At the rear end of a robot's feeder plate, the supply lines from the welding source need a guide, so that they do not chafe on the plate's edge.

- Lines: an 18 mm welding cable, an 11 mm gas hose and some thin leads, all free to slide.
- Plate: 5 mm thick, with a 6.6 hole 22 mm from its rear edge for one M6 screw with nut.
- The lines should pass behind the edge, and it must be possible to lay them in without unplugging them.
- Pull: the lines' own weight, and jerks as the arm moves.
- Spatter falls on it.
- 400 a year.

A closed ring would have to be threaded over the plugs, so this is a strap bent to an open loop. It is cut by laser from 2 mm DC01, 20 wide; both feet are bent, then the loop is rolled, and it is zinc-plated. Steel stands spatter that would burn a plastic clip.

The loop is 48 inside, room for cable, hose and leads side by side. Its middle lies about 12 behind the plate's edge, so the lines can pass behind it. The flat side of the strap faces them, not an edge. Where they bend away, though, they bear on its two long edges, which would chafe them if left square from the laser: these are rounded to 0.5 on both faces before the strap is bent.

One 22 mm foot takes the M6 screw. The other stands free behind the loop, with a like hole. Between it and the plate some 32 mm stays open, and each line goes in there. With the foot on top of the plate, the same gap faces down: the lines' own weight pulls them out through it, and the ring alone does not hold them. Ties that grip them would stop them sliding. So the feeder plate's designer is asked for a keeper across the gap, as a piece of its own: a strip of the same sheet, 20 wide, with two 6.6 holes 72 apart. The lines then lie on it, so its long edges must be rounded like the strap's. One end is clamped between the screwed foot and the plate, and the other, stepped up by 5.8, is held under the free foot by a second M6 screw with nut. The first screw then has 9 mm to clamp, and must be 20 long. To lay a line in, the second screw is taken out, the first is loosened and the keeper is swung aside.

The part in build123d (millimetres):

```python
"""Cable ring. A saddle strap: one foot is screwed to the plate's tail, and the other stands out behind it.
The origin is on the screw's axis, under the foot: on the top face of the 2 mm keeper, which lies on the plate and closes the gap. x points backward, with the plate's rear edge at x = 22, and the loop's bore runs along y.
Of RING_HOLE, which is the hole in the plate, only the diameter is used here."""

from typing import NamedTuple
from build123d import *

WAYS = {"+X": (1, 0, 0), "-X": (-1, 0, 0), "+Y": (0, 1, 0), "-Y": (0, -1, 0), "+Z": (0, 0, 1), "-Z": (0, 0, -1)}
PITCH = {3: 0.5, 4: 0.7, 5: 0.8, 6: 1, 8: 1.25, 10: 1.5, 12: 1.75, 16: 1.5, 20: 1.5}
DOWN = (Align.CENTER, Align.CENTER, Align.MAX)
CENTRE = [(0, 0)]
LEAD_IN = 0.5


class Holes(NamedTuple):
    """Like holes in one face. kind: "drill", "fit" (bored or reamed, with a lead-in), "blind" (drilled), "pin" (blind, reamed),
    "tap" (blind) or "tap through". channel: the depth to which a tap drill goes on as a grease way."""
    face: Plane
    spots: list
    d: float
    depth: float
    kind: str = "drill"
    channel: float = 0

    def seats(self, lift=0):
        return [self.face.location * Pos(a, b, lift) for a, b in self.spots]

    @property
    def drilled(self):
        return max(self.depth + 3 * PITCH[self.d], self.channel) if self.kind == "tap" else self.depth + 0.5 * (self.kind == "pin")

    def opposite(self):
        """The same holes in the piece that lies on this face."""
        return self._replace(face=Plane(self.face.origin, self.face.x_dir, -self.face.z_dir), spots=[(a, -b) for a, b in self.spots])


def facing(way, x=0, y=0, z=0):
    return Plane((x, y, z), (0, 1, 0) if way[1] == "X" else (1, 0, 0), WAYS[way])


def sink(*tables):
    """Cuts tables of holes into the part being built."""
    cutters = []
    for holes in tables:
        with BuildPart(mode=Mode.PRIVATE) as cutter:
            Cylinder(holes.d / 2, holes.depth, align=DOWN)
            if holes.kind == "tap":
                Cylinder((holes.d - PITCH[holes.d]) / 2, holes.drilled, align=DOWN)
            if holes.kind == "pin":
                Cylinder(holes.d / 2 - 0.1, holes.drilled, align=DOWN)
            if holes.kind in ("pin", "blind") or holes.channel:
                r = (holes.d - PITCH[holes.d]) / 2 if holes.channel else holes.d / 2 - 0.1 * (holes.kind == "pin")
                with Locations((0, 0, -holes.drilled)):
                    Cone(0, r, 0.6 * r, align=DOWN)
            if holes.kind == "fit":
                Cone(holes.d / 2 - LEAD_IN, holes.d / 2 + LEAD_IN, 2 * LEAD_IN, align=DOWN)
        cutters += [seat * cutter.part for seat in holes.seats()]
    add(cutters, mode=Mode.SUBTRACT)


PLATE_BEND = (0, 0, 196)
PLATE_T = 5
PLATE_BACK_SLOPE = 24
PLATE_BACK = Plane(Pos(PLATE_BEND) * Rot(0, -PLATE_BACK_SLOPE, 0))
RING_D, RING_WIDTH, RING_T, RING_KINKS, RING_FOOT, RING_FOOT_HOLE = 48, 20, 2, (135, 120), 22, 8
RING_EDGE = 0.5  # the lines slide over the strap's long edges, which are rounded before it is bent
RING_HOLE = Holes(PLATE_BACK, [(-304, 10)], 6.6, PLATE_T)

with BuildPart() as part:
    with BuildLine(mode=Mode.PRIVATE) as path:
        foot = Line((-RING_FOOT_HOLE, RING_T / 2), (RING_FOOT - RING_FOOT_HOLE, RING_T / 2))
        rise = JernArc(foot @ 1, foot % 1, 1.5 * RING_T, RING_KINKS[0])
        arch = JernArc(rise @ 1, rise % 1, (RING_D + RING_T) / 2, -sum(RING_KINKS))
        fall = JernArc(arch @ 1, arch % 1, 1.5 * RING_T, RING_KINKS[1])
        tab = Line(fall @ 1, fall @ 1 + (fall % 1) * RING_FOOT)
    with BuildSketch(facing("+X", -RING_FOOT_HOLE, z=RING_T / 2)):
        RectangleRounded(RING_WIDTH, RING_T, RING_EDGE)
    sweep(path=Plane.XZ * path.wire())
    for leg, along in ((foot, RING_FOOT_HOLE), (tab, RING_FOOT - RING_FOOT_HOLE)):
        middle, heading = leg @ (along / RING_FOOT), leg % 0
        face = Plane((middle.X, 0, middle.Y), z_dir=(-heading.Y, 0, heading.X)).offset(RING_T / 2)
        sink(Holes(face, CENTRE, RING_HOLE.d, RING_T))

result = part.part
```
